- Needed: a support that holds a cable conduit in front of a robot's elbow.
- Datum: the upper of two M6 threads in an upright machined pad. The second thread is 20 mm below it.
- The conduit's clamp stands on a level seat 17 mm above the datum. Its centre is 50 mm out from the pad and 18 mm to the left, seen facing the pad.
- The clamp's foot measures 24 mm outward and 38 mm sideways. It has two M6 nuts, 6 and 30 mm left of the datum, for screws from below.
- The conduit runs sideways, 30 mm above the seat.
- Load: about 2 kg of conduit and leads; with the arm's jerks, 100 N.
- Welding shop air with dust and some damp.
- 400 a year.

An upright pad and a level seat ask for a plain angle. One laser-cut blank of 3 mm S235 with one bend gives it, and zinc plating keeps off the rust.

The highest stress is in the upright leg at the upper screw. The arm tilts and jerks, so the 100 N can pull outward as well as down. It acts at the conduit's centre, 50 mm out from the screw and 17 + 30 = 47 mm above it, with a lever of up to √(50² + 47²) = 69 mm. The 6.9 Nm bends a section 49 mm wide after the hole: 6,900 / (49 × 3² / 6) = 94 MPa, well below the steel's 235.

The strip is 56 mm wide: 16 mm to the right of the screws and 40 mm to the left, enough to carry the clamp's whole foot. The shelf reaches 66 mm from the pad, 4 mm past the foot. The inside bend radius equals the thickness.

All four holes are 6.6 mm, clearance for M6, and are cut with the outline. The shelf's underside stays open, so the clamp's screws can be driven from below.

The model, in build123d:

```python
"""Conduit bracket. The datum thread is at (80, 20, 11); x runs out from the pad, z up, and y to the right, seen facing the pad."""

import math
from build123d import *

CLEARANCE = {3: 3.4, 4: 4.5, 5: 5.5, 6: 6.6, 8: 9, 10: 11, 16: 18, 20: 22}
WAY = {"+X": (1, 0, 0), "-X": (-1, 0, 0), "+Y": (0, 1, 0), "-Y": (0, -1, 0), "+Z": (0, 0, 1), "-Z": (0, 0, -1)}


def plane(side, at=(0, 0, 0)):
    """The plane through a point that looks toward that side."""
    return Plane(origin=at, x_dir={"+X": (0, 1, 0), "-X": (0, -1, 0)}.get(side, (1, 0, 0)), z_dir=WAY[side])


def polar(r, angle, centre=(0, 0)):
    return centre[0] + r * math.cos(math.radians(angle)), centre[1] + r * math.sin(math.radians(angle))


def rod(side, at, d, length):
    return Solid.make_cylinder(d / 2, length, plane(side, at))


def strip_path(thickness, steps):
    """Walks a bent strip along +x from the origin: a number is a straight, (angle, inside radius) a bend toward +y."""
    at, heading, under, over = Vector(0, 0), 0, [], []
    for step in steps:
        up = Vector(*polar(1, heading + 90))
        if isinstance(step, tuple):
            angle, radius = step
            centre = at + up * (radius + thickness if angle > 0 else -radius)
            for edges, start in ((under, at), (over, at + up * thickness)):
                edges.append(Edge.make_three_point_arc(*(centre + (start - centre).rotate(Axis.Z, angle * f) for f in (0, 0.5, 1))))
            at, heading = under[-1] @ 1, heading + angle
        else:
            end = at + Vector(*polar(step, heading))
            under.append(Edge.make_line(at, end))
            over.append(Edge.make_line(at + up * thickness, end + up * thickness))
            at = end
    return Face(Wire([*under, Edge.make_line(under[-1] @ 1, over[-1] @ 1), *over, Edge.make_line(over[0] @ 0, under[0] @ 0)]))


BRACKET_X, BRACKET_SCREWS = 80, [(20, -9), (20, 11)]
BRACKET_THICK, BRACKET_WIDTH, BRACKET_Y, BRACKET_Z, BRACKET_BEND = 3, 56, -20, -18, 3
BRACKET_STRIP = [40, (-90, BRACKET_BEND), 60]
SHELF_Z = BRACKET_Z + BRACKET_STRIP[0] + BRACKET_BEND + BRACKET_THICK
ELBOW_CLAMP = (130, 2)  # x, y
ELBOW_CLAMP_SCREWS = [(ELBOW_CLAMP[0], ELBOW_CLAMP[1] + dy) for dy in (-12, 12)]
BRACKET_PLACE = Location(Plane((BRACKET_X + BRACKET_THICK, BRACKET_Y + BRACKET_WIDTH, BRACKET_Z), x_dir=(0, 0, 1), z_dir=(0, -1, 0)))

with BuildPart() as p:
    extrude(BRACKET_PLACE * strip_path(BRACKET_THICK, BRACKET_STRIP), BRACKET_WIDTH, dir=(0, -1, 0))
    add([rod("+X", (BRACKET_X, y, z), CLEARANCE[6], BRACKET_THICK) for y, z in BRACKET_SCREWS], mode=Mode.SUBTRACT)
    add([rod("-Z", (x, y, SHELF_Z), CLEARANCE[6], BRACKET_THICK) for x, y in ELBOW_CLAMP_SCREWS], mode=Mode.SUBTRACT)

result = p.part
```
